The foot carries a rotating antenna pointer on a rocking deck, 5 a year. Heights are from its underside.

Below: a stand with four M6 screws on a 92 mm circle, at 45 degrees. Above, at 74 mm: a housing 158.75 mm across with a 136 mm bore and sixteen M5 threads in its lower face on a 146 mm circle, the first at 11.25 degrees.

Inside hang a slip ring, 54 mm across from 22 to 64 mm up, and a coaxial rotary joint, flange 36 mm across and 5.5 mm up. The joint's 8 mm jack comes out below on the axis and must float freely. A 3 mm pin at (0, 14) keeps it from turning. A 6 mm lead enters through a rubber sleeve for a 10 mm hole at (31, 0), and coils at 51 mm radius, 47 mm up, so that the foot can be drawn off. Overturning moment: 25 N m.

Everything but the screws is round, so the foot is turned from 6061-T6. A cone widens from 110 mm at the stand to the housing's 158.75 mm, and a 3 mm spigot centres it in the bore.

Inside, a 76 mm well surrounds the rotary joint. Above 36 mm it opens to 116 mm, because the coiled lead needs 54 mm of radius. The thick lower ring that remains takes the M6 threads, 14 mm deep. Across their 65 mm square, 25 N m is about 190 N a screw.

The M5 screws go up through a 7 mm rim. Their heads would be buried in the cone, so sixteen 19.5 mm scallops are milled up to the rim, leaving 7 mm of wall to the inside.

The 4 mm floor has a 12 mm hole round the 8 mm jack, which leaves 2 mm to float, and the holes for pin and sleeve.

The part in OpenSCAD (millimetres):

```openscad
// Foot.

$fn = 96;

pitch_6 = 1.0;
core_6 = 5.0;
clear_5 = 5.5;
run_out = 2;  // pitches of drilled hole below a blind thread
lead_in = 0.5;
easy = 0.2;
pin_fit = 0.02;
column_d = 158.75;
foot_d = 110;
foot_h = 74;
foot_rim = 7;
scallops = 16;
scallop_d = 19.5;
scallop_r = 75;
column_pcd = 146;
foot_spigot = 3;
foot_floor = 4;
foot_well_d = 76;
foot_ledge = 36;
foot_room_d = 116;
foot_pcd = 92;
foot_cable_x = 31;
foot_cable_d = 10;
jack_hole_d = 12;
foot_thread = 14;
rf_pin_r = 14;
rf_pin_d = 3;
housing_bore = 136;
eps = 0.01;

module circle_of(pcd, count, start = 0) {
    for (k = [0 : count - 1])
        rotate([0, 0, start + 360 * k / count])
            translate([pcd / 2, 0, 0])
                children();
}

// A hole drilled upwards from the underside, z = 0.
module drilled(d, depth) {
    translate([0, 0, -eps])
        cylinder(d = d, h = depth + eps);
}

module tapped_6(depth) {
    drilled(6, depth);
    drilled(core_6, depth + run_out * pitch_6);
}

module foot_blank() {
    spigot_d = housing_bore - easy;
    top = foot_h + foot_spigot;

    rotate_extrude($fn = 360)
        polygon([
            [jack_hole_d / 2, 0],
            [foot_d / 2, 0],
            [column_d / 2, foot_h - foot_rim],
            [column_d / 2, foot_h - lead_in],
            [column_d / 2 - lead_in, foot_h],
            [spigot_d / 2, foot_h],
            [spigot_d / 2, top - lead_in],
            [spigot_d / 2 - lead_in, top],
            [foot_room_d / 2, top],
            [foot_room_d / 2, foot_ledge],
            [foot_well_d / 2, foot_ledge],
            [foot_well_d / 2, foot_floor],
            [jack_hole_d / 2, foot_floor]
        ]);
}

difference() {
    foot_blank();

    circle_of(2 * scallop_r, scallops, 180 / scallops)
        drilled(scallop_d, foot_h - foot_rim);

    circle_of(column_pcd, scallops, 180 / scallops)
        translate([0, 0, foot_h - foot_rim - eps])
            cylinder(d = clear_5, h = foot_rim + 2 * eps);

    circle_of(foot_pcd, 4, 45)
        tapped_6(foot_thread);

    translate([0, rf_pin_r, 0])
        drilled(rf_pin_d - pin_fit, foot_floor + eps);

    translate([foot_cable_x, 0, 0])
        drilled(foot_cable_d, foot_floor + eps);
}
```
